This is the middle section of a servo motor's body. It grips the wound stator, takes its heat and torque, and is clamped between two end housings. Datum: front joint face and motor axis.

- Stator: steel, 72.09 mm outside, 31 long, front face at 9.5. Its front end winding is 69.6 across.
- Rear joint face at 51.5. Both neighbours enter with spigots 72.97 h7, 4 long, each with an O-ring.
- Four M4 screws run through, at x -20, y 35.2 and every 90° from there.
- Outside flush with the neighbours: 80 across, flats 50 wide. M6 socket heads, 10 across, sit in the four corners on a 90 circle.
- Torque 3.82 N m; 95 °C inside; workshop air outside.
- The windings carry 400 V. The frame gets its protective earth from the neighbours, through bare joint faces.
- 20,000 a year.

Everything outside the bore runs straight through, so the frame is a 6063-T6 extrusion, sawn, bored from both ends and painted on the outside only. The joint faces and the bore are masked: paint on the joint faces would cut the frame off from earth. Without a fillet, the recess corners would lie 35.4 mm from the axis, inside the 36 mm bore radius. A fillet of radius 8 moves them to 38.7, leaves 2.7 mm of wall at the stator and still clears the M6 heads.

The stator is shrunk in. Heating the frame by 150 K opens the 72 mm bore by about 0.25 mm, against 0.09 of interference. At 95 °C aluminium gives up about 0.062 of that, and the grip remains. A step down to 71 mm at 9.5 stops the stack and clears the end winding.

Screw channels of 4.5 mm keep 2.2 mm to the stator bore; four mirrored channels stay empty. Sockets 4.3 deep let the joint faces meet before the spigots bottom, and their mouths are flared for the O-rings.

The part in build123d (millimetres):

```python
"""Stator frame."""

from math import cos, radians, sin
from build123d import *

SIDE, FLAT_W, RECESS_R, EDGE_R = 80, 50, 8, 1.5
Z_FRAME = 10
Z_BRACKET = 61.5
FRAME_L = Z_BRACKET - Z_FRAME
SPIGOT_D = 73
SOCKET_H = 4.3
GROOVE_AT = 0.9
ORING_LEAD = 0.5
BODY_SCREW_AT = (-20, 35.2)
BODY_HOLE = 4.5
Z_STACK = 19.5
STATOR_D = 72
STATOR_STOP_D = 71
UP = (Align.CENTER, Align.CENTER, Align.MIN)


def polar(radius, angle):
    return radius * cos(radians(angle)), radius * sin(radians(angle))


def turned(point, angle):
    """A point, with or without a corner radius, turned about the axis."""
    c, s = polar(1, angle)
    return point[0] * c - point[1] * s, point[0] * s + point[1] * c, *point[2:]


def around(points, count):
    return [turned(point, 360 * k / count) for k in range(count) for point in points]


def outline(corners, plane=Plane.XY):
    """A sketch through corners (x, y) or (x, y, radius)."""
    with BuildSketch(plane) as sketch:
        Polygon(*[corner[:2] for corner in corners], align=None)
        for radius in {corner[2] for corner in corners if len(corner) > 2}:
            spots = [Vector(corner[:2]) for corner in corners if corner[2:] == (radius,)]
            fillet([v for v in sketch.vertices() if any((Vector(v) - spot).length < 1e-4 for spot in spots)], radius)
    return sketch.sketch


def profile(corners):
    """A half section through corners (radius, z), to revolve about z."""
    return outline(corners, Plane.XZ)


def body_corners(inset=0):
    """The body's section: four flats, and recesses that let a key reach the flange bolts."""
    far, near = SIDE / 2 - inset, FLAT_W / 2 - inset
    return around([(far, near, EDGE_R), (near, near, RECESS_R), (near, far, EDGE_R)], 4)


BODY_SCREWS = around([BODY_SCREW_AT], 4)
LUG_CORES = [(-x, y) for x, y in BODY_SCREWS]


def socket(z, way):
    """The bore that takes a spigot, from mouth to floor."""
    return [(SPIGOT_D / 2 + ORING_LEAD, z), (SPIGOT_D / 2, z + way * GROOVE_AT), (SPIGOT_D / 2, z + way * SOCKET_H)]


FRAME_FRONT = [*socket(0, 1), (STATOR_STOP_D / 2, SOCKET_H), (STATOR_STOP_D / 2, Z_STACK - Z_FRAME)]
FRAME_REAR = [*socket(FRAME_L, -1), (STATOR_D / 2, FRAME_L - SOCKET_H - 1), (STATOR_D / 2, Z_STACK - Z_FRAME), FRAME_FRONT[-1]]

with BuildPart() as frame:
    extrude(outline(body_corners()), FRAME_L)
    with Locations(*BODY_SCREWS, *LUG_CORES):  # screw channels
        Cylinder(BODY_HOLE / 2, FRAME_L, align=UP, mode=Mode.SUBTRACT)
    revolve(profile([(0, 0), *FRAME_FRONT, *FRAME_REAR[-2::-1], (0, FRAME_L)]), Axis.Z, mode=Mode.SUBTRACT)

result = frame.part
```
